Two upright bars stand inside the tubular handle loop of a lifting aid and carry its air controls; 300 are needed a year. Each spans the 959 mm between the loop's lower and upper tube. Heights count from the lower end. Both bars hold push-button valves at 156.5 and 216.5 mm. One also holds a stop valve at 86.5, a parking valve at 276.5 and, on its back, a regulator at 366.5 mm. The valves have two M6 threads in their backs, 28 mm apart in height and 12 mm deep; the regulator has two M5 screws, 82 mm apart, that reach 7 mm past its feet. An operator may push anywhere with 150 N.

A flat bar of 20 x 10 mm, sawn to 959 mm, does the job. Its wide side faces the operator and gives the valves a seat, yet it is narrower than their housings, so a hand on a valve meets no steel edge.

A push of 150 N does most at the upper regulator hole. With the ends taken as merely resting it makes 35 N m there, and the 15 mm of width left beside the hole sees about 140 MPa. S355 carries that, and the welded ends will lower it.

Eight 6.6 mm holes in pairs 28 mm apart take the valves' screws from behind. M6 x 20 passes the 10 mm bar and enters 10 mm, short of the thread's end. The regulator's two holes are tapped M5 right through, as its screws come from its own side. Both bars get all the holes, so there is one piece to stock and no left or right.

The part in CadQuery (millimetres):

```python
"""Handle bar. It stands along z, and z = 0 lies 411.5 above its lower end."""

import cadquery as cq

CLEAR = {5: 5.5, 6: 6.6, 8: 9, 10: 11, 12: 13.5, 16: 17.5, 20: 22}
UNIT_FOOT = (16, 14, 5)
PILOT = (44, 68, 40)  # wide, long, high
HANDLE_Z = (-424, 560)
HANDLE = (25, 4, 60)
HANDLE_BAR = (10, 20)
BUTTON, BUTTON_Z = (40, 46, 36, 14), (-255, -195)
LOW_STOP_Z, BRAKE_SWITCH_Z, TRIM_Z = -325, -135, -45  # stop valve, parking valve and regulator, on one bar only; a second stop sits above the loop, so that one of the two is always 600 to 1,700 above the floor (ISO 13850)


def foot_holes(size):
    return [(0, side * (size[1] + UNIT_FOOT[1]) / 2) for side in (-1, 1)]


result = (
    cq.Workplane("XY", origin=(0, 0, HANDLE_Z[0] + HANDLE[0] / 2))
    .box(*HANDLE_BAR, HANDLE_Z[1] - HANDLE_Z[0] - HANDLE[0], centered=(True, True, False))
    .copyWorkplane(cq.Workplane("YZ", origin=(HANDLE_BAR[0] / 2, 0, 0)))
    .pushPoints([(0, z + way * BUTTON[3]) for z in (*BUTTON_Z, LOW_STOP_Z, BRAKE_SWITCH_Z) for way in (-1, 1)])
    .hole(CLEAR[6])
    .pushPoints([(0, TRIM_Z + z) for _, z in foot_holes(PILOT)])
    .hole(5)
)
```
